On the turret of a robot arm, three motor leads of 10, 5 and 6 mm leave the casting beside the shoulder motor and need something to be tied to.

- Mounting: a flat, upright machined face with two M5 threads, one 24 mm above the other. The lower thread is the datum.
- The face ends about 15 mm in front of the threads; beyond it there is only air. The motor's flange stands 15 mm behind them.
- Tie points: 71 and 101 mm in front of the threads, 16 mm above the datum.
- Load: 50 N at the farther tie point, square to the face, as the turret starts and stops.
- Workshop air with oil mist and weld spatter.
- 3,000 a year.

The leads need a shelf that reaches about 100 mm past its screws, so this is a cantilever of sheet: 3 mm mild steel, laser-cut, bent once and powder coated. Steel stands weld spatter, and one bend needs no tool of its own.

The plate is 138 mm long and 61 mm high. It starts 10 mm behind the screws, which leaves 5 mm to the motor. Two holes of 5.5 mm take the M5 screws.

A flat plate would shake, since its second moment is only 61 × 3³ / 12 = 137 mm⁴. I turn the top edge out into a lip 22 mm deep, which raises it to about 7,000 mm⁴. The 50 N at 101 mm then gives under 20 MPa at the screws.

Each tie point is an upright slot of 14 × 5 mm. The plate ends 27 mm beyond the farther one.

The part in CadQuery (millimetres):

```python
"""Cable guard. Carries the motor leads beside the shoulder motor. The lower thread is at x = -66, y = 522; x runs from the threads toward the tie points, y is up, and z = 0 lies on the machined face."""

import cadquery as cq

SHEET, SHEET_R = 3, 3
CLEARANCE = {3: 3.4, 4: 4.5, 5: 5.5, 6: 6.6, 8: 9, 10: 11, 12: 13.5}

GUARD_X, GUARD_Z, GUARD_LIP = (-76, 62), (512, 573), 22
GUARD_BOLTS, GUARD_BOLT = [(-66, y) for y in (522, 546)], 5
GUARD_SLOTS, GUARD_SLOT = [(x, 538) for x in (5, 35)], (14, 5)  # for cable ties

edge = GUARD_Z[1] - SHEET - SHEET_R
guard = (
    cq.Workplane("YZ", origin=(GUARD_X[0], 0, 0))
    .moveTo(GUARD_Z[0], 0)
    .lineTo(edge, 0)
    .tangentArcPoint((GUARD_Z[1], SHEET_R + SHEET), relative=False)
    .lineTo(GUARD_Z[1], GUARD_LIP)
    .lineTo(GUARD_Z[1] - SHEET, GUARD_LIP)
    .lineTo(GUARD_Z[1] - SHEET, SHEET_R + SHEET)
    .tangentArcPoint((edge, SHEET), relative=False)
    .lineTo(GUARD_Z[0], SHEET)
    .close()
    .extrude(GUARD_X[1] - GUARD_X[0])
    .copyWorkplane(cq.Workplane("XY"))
    .pushPoints(GUARD_BOLTS)
    .circle(CLEARANCE[GUARD_BOLT] / 2)
    .cutBlind(SHEET)
    .copyWorkplane(cq.Workplane("XY"))
    .pushPoints(GUARD_SLOTS)
    .slot2D(*GUARD_SLOT, angle=90)
    .cutBlind(SHEET)
)

result = guard
```
